A rod inside a milling spindle's shaft passes the pull of disc springs at the rear to a clamping cone at the front. Stations are measured from the tool face, with the rod fully back.

- Cone: thread M12x1.25, opening at 84 mm and 31.5 mm deep. A 10 mm lock screw sits ahead of the rod in it. The cone needs 2 mm of room to be set rearward.
- Spring head: face at 540 mm, thread M12x1.25, 20.5 mm deep.
- The rod slides up to 11 mm forward in a honed 16.3 mm bore, from 84 to 254 mm. From 260 to 540 mm it centres disc springs with 16.5 mm bores.
- Pull 5.2 kN; push up to 12 kN when a holder is knocked out.
- Air at 6 bar passes from head to cone. With the rod 10 mm forward, it must also reach three 2.5 mm holes in the bore's wall at 96 mm, at any angle of the rod.
- 14,000 rpm; 300 a year.

The honed bore and the discs both want a straight, hard shank. It is ground to 16.26 mm, for 0.04 mm of play in the bore, and nitrided against the rubbing discs. The threads stay soft. I turn it from 42CrMo4.

The front stud is 20 mm long, the rear one 18. At the front, the shoulder stands 2 mm behind the cone, which leaves the cone its room for setting; at the rear, the head seats against the shoulder.

The weakest sections are the thread reliefs, 10.2 mm across round the air bore: 62 mm². The knock-out push gives 12,000/62 = 194 MPa there, and the pull 84 MPa.

The 5 mm air bore runs through all 492 mm, 98 times its diameter, and so is gun drilled. Two 4 mm cross holes at 106 mm open into a groove 6 mm wide. Moved 10 mm forward, the groove lies over the three air holes and feeds them at any angle. It still covers them at 11 mm.

The model, in CadQuery:

```python
"""Drawbar. Its ground shank runs in the shaft's honed bore, and centres the discs."""

import cadquery as cq

GUIDED = 0.02
CONE_SEAT_Z = 84
STROKE = 10
DRAWBAR_R = 8.15
HEAD_Z = 540
BLOW_Z = 96
STUD_L = 18
SETTING = 2
BAR_Z, BAR_SHOULDER_Z, BAR_END = CONE_SEAT_Z - STUD_L, CONE_SEAT_Z + SETTING, HEAD_Z + STUD_L

STUD_R, STUD_CHAMFER = 6, 0.8
SHANK_R, SHANK_CHAMFER = DRAWBAR_R - GUIDED, 0.3
STUD_GROOVE_R, STUD_GROOVE_W = 5.1, 3
BLOW_GROOVE_R, BLOW_GROOVE_W = 7, 6
AIR_D, JET_D = 5, 4

jets_z = BLOW_Z + STROKE

# half section: radius, z
section = [
    (0, BAR_Z),
    (STUD_R - STUD_CHAMFER, BAR_Z),
    (STUD_R, BAR_Z + STUD_CHAMFER),
    # groove below the shoulder
    (STUD_R, BAR_SHOULDER_Z - STUD_GROOVE_W),
    (STUD_GROOVE_R, BAR_SHOULDER_Z - STUD_GROOVE_W),
    (STUD_GROOVE_R, BAR_SHOULDER_Z),
    (SHANK_R - SHANK_CHAMFER, BAR_SHOULDER_Z),
    (SHANK_R, BAR_SHOULDER_Z + SHANK_CHAMFER),
    # blow groove
    (SHANK_R, jets_z - BLOW_GROOVE_W / 2),
    (BLOW_GROOVE_R, jets_z - BLOW_GROOVE_W / 2),
    (BLOW_GROOVE_R, jets_z + BLOW_GROOVE_W / 2),
    (SHANK_R, jets_z + BLOW_GROOVE_W / 2),
    (SHANK_R, HEAD_Z - SHANK_CHAMFER),
    (SHANK_R - SHANK_CHAMFER, HEAD_Z),
    # groove above the head shoulder
    (STUD_GROOVE_R, HEAD_Z),
    (STUD_GROOVE_R, HEAD_Z + STUD_GROOVE_W),
    (STUD_R, HEAD_Z + STUD_GROOVE_W),
    (STUD_R, BAR_END - STUD_CHAMFER),
    (STUD_R - STUD_CHAMFER, BAR_END),
    (0, BAR_END),
]

# air to the jets
jets = (
    cq.Workplane("YZ", origin=(0, 0, jets_z))
    .circle(JET_D / 2)
    .extrude(DRAWBAR_R, both=True)
)

result = (
    cq.Workplane("XZ")
    .polyline(section)
    .close()
    .revolve(360, (0, 0), (0, 1))
    .faces(">Z")
    .workplane(origin=(0, 0, BAR_END))
    .hole(AIR_D)
    .cut(jets)
)
```
